This part fixes a 1.5 kg DSLR to the tray tube of a drone's tilting camera mount. The datum is the point on the tube's axis straight below the lens axis.

- The tube is 25 mm in diameter and runs sideways.
- The camera's base must be 23 mm above the tube's axis, on a 2 mm rubber pad, so that the lens sits on the tilt axis 62 mm up.
- The tripod socket, 1/4-20 UNC, is 33 mm behind the tube.
- The camera must slide 7 mm each way, fore and aft, for balance.
- Stock lower clamp halves are available: 15 mm deep, with two M3 × 20 screws 31 mm apart.
- Pointed straight down, the camera must not turn the plate on the tube.

Make 50 a year; every gram has to be balanced.

To hold 23 mm from tube to camera without a stack of loose pieces, I make the upper clamp halves part of the plate. It is milled from 6061, mostly from below, then faced on top.

The top face is 21 mm above the tube's axis, which leaves 2 mm for the pad. The plate is 6 mm thick and 48 × 70 mm. Two ribs, 8 mm thick and 38 mm apart, come down to the tube. Their M3 threads are 6.75 mm deep, and a 20 mm screw enters by nearly 5 mm.

Pointed down, the camera turns the plate with 14.7 × 62 = 0.91 N·m, or 73 N at the tube's surface. Four screws at only 300 N each give about 360 N of grip at a friction of 0.15.

A slot of 22 × 6.6 mm gives the camera screw nearly 8 mm each way. A 24 × 26 mm window over the tube saves mass.

CAD program (FreeCAD, mm):

```python
"""Camera plate."""

import FreeCAD as App
import Part
from FreeCAD import Vector

TUBE_D = 25
M3_CORE = 2.5
CLAMP_H, CLAMP_SPLIT, CLAMP_PITCH, CLAMP_T = 15, 0.25, 31, 7
CLAMP_W = CLAMP_PITCH + CLAMP_T
CLAMP_BOLTS = [(0, -CLAMP_PITCH / 2), (0, CLAMP_PITCH / 2)]
KNUCKLE_THREAD = 7
TRAY_CLAMPS = (3, 41)
CAMERA_PLATE_T = 6
CAMERA_PLATE_Y = (-20, 50)
CAMERA_SLOT = (22, 6.6)
LENS_X = 18
TRIPOD_Y = 33


def holes(points, d, depth):
    """Drills up from z = 0, so deep."""
    return [Part.makeCylinder(d / 2, depth, Vector(x, y, 0)) for x, y in points]


def trough(length, x=0.0):
    """The room that a tube along x takes."""
    tube = Part.makeCylinder(TUBE_D / 2, length)
    tube.Placement = App.Placement(Vector(x - length / 2, 0, 0), App.Rotation(Vector(0, 1, 0), 90))
    return tube


def rounded_box(x, y, z, width, length, height, radius):
    """A box centred on x and y that stands on z, with its upright edges rounded."""
    box = Part.makeBox(width, length, height, Vector(x - width / 2, y - length / 2, z))
    upright = [e for e in box.Edges if e.BoundBox.ZLength > height / 2]
    return box.makeFillet(radius, upright)


def slot(x, y, z, length, width, height):
    """A round-ended slot along y, centred on x and y."""
    r, s = width / 2, (length - width) / 2
    a, b = Vector(x + r, y - s, z), Vector(x + r, y + s, z)
    c, d = Vector(x - r, y + s, z), Vector(x - r, y - s, z)
    outline = Part.Wire([
        Part.LineSegment(a, b).toShape(),
        Part.Arc(b, Vector(x, y + s + r, z), c).toShape(),
        Part.LineSegment(c, d).toShape(),
        Part.Arc(d, Vector(x, y - s - r, z), a).toShape(),
    ])
    return Part.Face(outline).extrude(Vector(0, 0, height))


def make_camera_plate():
    """The plate with two ribs under it, which are the upper halves of its clamps; the origin is on the tray tube's axis, 18 mm to the side of the brief's datum, which is at x = LENS_X."""
    middle, bolts = sum(TRAY_CLAMPS) / 2, [(x, y) for x in TRAY_CLAMPS for _, y in CLAMP_BOLTS]
    plate = rounded_box(middle, sum(CAMERA_PLATE_Y) / 2, CLAMP_H,
                        TRAY_CLAMPS[1] - TRAY_CLAMPS[0] + 10, CAMERA_PLATE_Y[1] - CAMERA_PLATE_Y[0],
                        CAMERA_PLATE_T, 2)
    plate = plate.cut(rounded_box(middle, 0, CLAMP_H - 1, 24, 26, CAMERA_PLATE_T + 2, 5))
    plate = plate.cut(slot(LENS_X, TRIPOD_Y, CLAMP_H - 1, *CAMERA_SLOT, CAMERA_PLATE_T + 2))
    ribs = [rounded_box(x, 0, CLAMP_SPLIT, CLAMP_T + 1, CLAMP_W, CLAMP_H - CLAMP_SPLIT, 2) for x in TRAY_CLAMPS]
    plate = plate.multiFuse(ribs).removeSplitter()
    plate = plate.cut(trough(100, middle))
    for tool in holes(bolts, 3, KNUCKLE_THREAD) + holes(bolts, M3_CORE, KNUCKLE_THREAD + 1.5):
        plate = plate.cut(tool)
    return plate.removeSplitter()


result = make_camera_plate()
Part.show(result)
```
